- Fixed stop that limits the swing of a wheel-carrying arm on a transport robot to 3° each way.
- It stands out square from a 10 mm steel frame plate, which has a Ø16.4 hole for it.
- The arm is 15 mm thick and begins 39 mm from the plate's face. It meets the stop through a bought polyurethane sleeve, 16 mm inside, 22 mm outside and 16 mm long.
- When a wheel hangs over a hole in the floor, the arm leans on the stop with 4.7 kN, from either side.
- It must never work loose, and needs no replacement in service.
- Yearly need: 1,200.

The arm's middle is 46.5 mm from the frame, so 4.7 kN bend the root with 219 Nm. A plain 16 mm pin, as the sleeve's bore suggests, would see 540 MPa and bend. At Ø25 it is 142 MPa, which mild steel S235 bears.

So the pin is a stepped piece, turned at both ends from bright Ø25 bar. The thick body runs 38 mm out and stops 1 mm short of the arm. From there a Ø16 end, 16 mm long, carries the sleeve. At that step the lever is only 8.5 mm, and the stress about 100 MPa.

At the frame, a Ø16 × 8 spigot drops into the plate's hole and sets the position, while the shoulder bears on the face and is welded round. The weld can't loosen, and S235 takes it without preheating.

CAD program (build123d, mm):

```python
"""Stop pin. z = 0 is the shoulder that is welded to the frame; the end that carries the sleeve points to +z."""

from build123d import *

ARM_T = 15
ARM_OFFSET = 39
STOP_D = 16
STOP_BODY = 25
STOP_SPIGOT = 8


def outline(points, radii=0):
    """A polygon with rounded corners: one radius for all, or one each."""
    radii = radii if isinstance(radii, (list, tuple)) else [radii] * len(points)
    with BuildSketch() as sketch:
        Polygon(*points, align=None)
        for point, radius in zip(points, radii):
            if radius:
                fillet(sketch.vertices().sort_by_distance((*point, 0))[0], radius)
    return sketch.face()


def turned(points, mode=Mode.ADD):
    """Revolves a half section into the part that is being built: (diameter, z), or (diameter, z, chamfer)."""
    corners = [Vector(p[0] / 2, p[1]) for p in points]
    section = []
    for k, (corner, point) in enumerate(zip(corners, points)):
        beside = (corners[k - 1], corners[(k + 1) % len(corners)])
        section += [corner + (other - corner).normalized() * point[2] for other in beside] if len(point) > 2 else [corner]
    revolve(Plane.XZ * outline([(v.X, v.Y) for v in section]), Axis.Z, mode=mode)


shoulder, length = ARM_OFFSET - 1, ARM_OFFSET + ARM_T
with BuildPart() as pin:
    turned([(0, -STOP_SPIGOT), (STOP_D, -STOP_SPIGOT, 0.8), (STOP_D, 0), (STOP_BODY, 0), (STOP_BODY, shoulder, 1), (STOP_D, shoulder),
            (STOP_D, length, 0.8), (0, length)])

result = pin.part
```
